Two motors sit back to back on one vertical axis at the end of a multirotor's arm. This part holds the upper motor and closes over the arm. Datum: the rotor axis, z = 0 midway between the motors, x away from the craft.

- Arm: 80 mm tube, axis at z = 25, ending at x = -112; vertical M8 bolt at x = -148.
- Motor face at z = 25: spigot 54 × 2.5 mm, four M6 threads on a 78 mm circle at 45°, four air openings at radius 38.5. Its turning shaft and 38 mm nut reach 11 mm below the face. The 47 mm outer ring of its bearing stands 3 mm out of the face, and this part holds it in. The motor is 170 mm across, and its outside turns from z = 35 up.
- A fixed spindle, M12 × 1, stands on the axis.
- Lower half: M6 threads at (95, ±9), (-122, ±50), (-174, ±50); its top is at z = 0, and at 24.5 beside the arm.
- Room: 62 mm to each side, bolt heads below z = 80.
- Load: 1,130 N upward from the pair, 45 N m from this motor.
- Rain enters down the hollow shaft.
- 160 a year.

The motors' middle and the arm's axis are 25 mm apart in height, so a flat split would not halve the tube. I step the split up at x = -103, and each half then gets half the arm. The halves touch only at the nose; beside the arm 1 mm stays open, so the screws squeeze the tube and not each other.

It is milled from 6061 in two set-ups, the split side first with pocket and saddle, then the motor's face. The pocket leaves 4 mm walls, a 6 mm floor under the motor and a 50 mm boss for the spindle's thread. In a ring 2 mm wide round the boss, under the edge of the spigot's seat, the floor is 3 mm. Over the arm a 4 mm hump tops out at z = 69, which leaves room for a low bolt head. The tail's screw flanges are 12 mm thick.

A recess 42 mm wide and 12 mm deep clears the turning nut and shaft by 1 mm at the bottom. Rain would collect there, so a 5 mm hole drains it. Four kidney-shaped openings continue the motor's air passages.

CAD program (CadQuery, mm):

```python
"""Motor mount. The upper half. It carries the upper motor, and its tail rises over the arm; a bolt through the arm sets the rotors upright."""

import math
import cadquery as cq

MOTOR_Z = 425
ARM_Z = 450
ARM_RISE = ARM_Z - MOTOR_Z
CLEAR = {3: 3.4, 4: 4.5, 5: 5.5, 6: 6.6, 8: 9}
SPINDLE_D = 12
SPLIT = 0.5
ARM_D = 80
ARM_TIP = 112
TIP_BOLT_X = -148
CROSS_HOLE = 8.2
MOUNT_H, MOUNT_W, MOUNT_TAIL, MOUNT_NECK, MOUNT_NOSE, MOUNT_NOSE_R = 25, 116, 186, 90, 95, 18
MOUNT_WALL, MOUNT_FLOOR, MOUNT_FLANGE, BALL_R = 4, 6, 12, 8
MOUNT_POCKET_END, MOUNT_BOSS, PILOT_SEAT, NUT_ROOM = 72, 50, 3, (42, 12)
DRAIN_D, DRAIN_X = 5, 16  # lets out the rain that runs down the upper motor's hollow shaft
MOUNT_STEP, MOUNT_STEP_GAP = 103, 3  # behind the motors the split between the two halves steps up to the arm's axis
TAIL_SCREWS, NOSE_SCREWS = [(x, s * 50) for x in (-174, -122) for s in (-1, 1)], [(MOUNT_NOSE, s * 9) for s in (-1, 1)]
HUMP_R, HUMP_TOP = ARM_D / 2 + MOUNT_WALL, 18
PILOT_D = 54
BASE_PCD = 78
CORE_VENT = (38.5, 13, 46, 4)


def bores(points, z, d, depth):
    """Upright cylinders from height z, to cut holes with. A negative depth goes down."""
    return cq.Workplane("XY", origin=(0, 0, z)).pushPoints(points).circle(d / 2).extrude(depth)


def vents(radius, width, arc, count):
    """A ring of kidney-shaped openings."""
    inner, outer = radius - width / 2, radius + width / 2
    sketch = cq.Workplane("XY")
    for k in range(count):
        middle = 360 * k / count
        start, end = middle - arc / 2, middle + arc / 2
        sketch = (
            sketch.moveTo(*turn_xy(outer, 0, start))
            .threePointArc(turn_xy(outer, 0, middle), turn_xy(outer, 0, end))
            .threePointArc(turn_xy(radius, width / 2, end), turn_xy(inner, 0, end))
            .threePointArc(turn_xy(inner, 0, middle), turn_xy(inner, 0, start))
            .threePointArc(turn_xy(radius, -width / 2, start), turn_xy(outer, 0, start))
            .close()
        )
    return sketch


def turn_xy(x, y, angle):
    cos, sin = math.cos(math.radians(angle)), math.sin(math.radians(angle))
    return x * cos - y * sin, x * sin + y * cos


def on_circle(pcd, count=4, start=45):
    return [turn_xy(pcd / 2, 0, start + 360 * k / count) for k in range(count)]


TAIL_SEAT = ARM_RISE + SPLIT + MOUNT_FLANGE


def mount_outline():
    slant = math.degrees(math.acos((MOUNT_W / 2 - MOUNT_NOSE_R) / MOUNT_NOSE))
    (x0, y0), (x1, y1) = turn_xy(MOUNT_W / 2, 0, slant), turn_xy(MOUNT_NOSE_R, 0, slant)
    return (
        cq.Workplane("XY")
        .moveTo(-MOUNT_TAIL, -MOUNT_W / 2)
        .lineTo(0, -MOUNT_W / 2)
        .tangentArcPoint((x0, -y0), relative=False)
        .lineTo(MOUNT_NOSE + x1, -y1)
        .threePointArc((MOUNT_NOSE + MOUNT_NOSE_R, 0), (MOUNT_NOSE + x1, y1))
        .lineTo(x0, y0)
        .tangentArcPoint((0, MOUNT_W / 2), relative=False)
        .lineTo(-MOUNT_TAIL, MOUNT_W / 2)
        .close()
    )


def mount_pocket():
    reach = cq.Workplane("XY", origin=(-MOUNT_NECK, 0, 0)).box(
        MOUNT_NECK + MOUNT_POCKET_END, MOUNT_W, MOUNT_H, centered=(False, True, False)
    )
    return (
        mount_outline()
        .offset2D(-MOUNT_WALL)
        .extrude(MOUNT_H - MOUNT_FLOOR)
        .intersect(reach)
        .edges("|Z and (<X or >X)")
        .fillet(BALL_R + 1)
        .cut(cq.Workplane("XY").circle(MOUNT_BOSS / 2).extrude(MOUNT_H))
    )


def mount_half(blank, arm_z):
    """What both halves have: the arm's saddle, the pocket and the motor's seat. They meet only at the nose."""
    saddle = (
        cq.Workplane("YZ", origin=(-MOUNT_TAIL, 0, arm_z))
        .circle(ARM_D / 2)
        .extrude(MOUNT_TAIL - ARM_TIP + BALL_R)
        .faces(">X")
        .edges()
        .fillet(BALL_R)
    )
    gap = cq.Workplane("XY", origin=(-MOUNT_STEP - MOUNT_STEP_GAP, 0, 0)).box(
        MOUNT_STEP + MOUNT_STEP_GAP + MOUNT_POCKET_END, MOUNT_W, SPLIT, centered=(False, True, False)
    )
    part = blank.cut(saddle).cut(gap).cut(mount_pocket()).cut(vents(*CORE_VENT).extrude(MOUNT_H))
    for d, deep in ((PILOT_D, PILOT_SEAT), NUT_ROOM, (SPINDLE_D, MOUNT_H)):
        part = part.cut(bores([(0, 0)], MOUNT_H, d, -deep))
    return part.cut(bores([(TIP_BOLT_X, 0)], arm_z, CROSS_HOLE, HUMP_R)).cut(
        bores(on_circle(BASE_PCD), 0, CLEAR[6], MOUNT_H)
    )


flank = [(MOUNT_W / 2, ARM_RISE - MOUNT_WALL), (MOUNT_W / 2, TAIL_SEAT), (HUMP_R, TAIL_SEAT), (HUMP_R, ARM_RISE + HUMP_TOP), (HUMP_TOP, ARM_RISE + HUMP_R)]
hump = (
    cq.Workplane("YZ", origin=(-MOUNT_TAIL, 0, 0))
    .polyline([(s * y, z) for s in (1, -1) for y, z in flank[::s]])
    .close()
    .extrude(MOUNT_TAIL - MOUNT_NECK)
)
step = cq.Workplane("XY", origin=(-MOUNT_TAIL, 0, 0)).box(
    MOUNT_TAIL - MOUNT_STEP, MOUNT_W, ARM_RISE + SPLIT, centered=(False, True, False)
)
blank = (
    mount_outline()
    .extrude(MOUNT_H)
    .union(hump)
    .cut(step)
    .cut(bores(TAIL_SCREWS + NOSE_SCREWS, 0, CLEAR[6], TAIL_SEAT))
    .cut(bores(NOSE_SCREWS, MOUNT_FLANGE, 11, MOUNT_H))
    .cut(bores([(DRAIN_X, 0)], 0, DRAIN_D, MOUNT_H - NUT_ROOM[1]))
)

result = mount_half(blank, ARM_RISE)
```
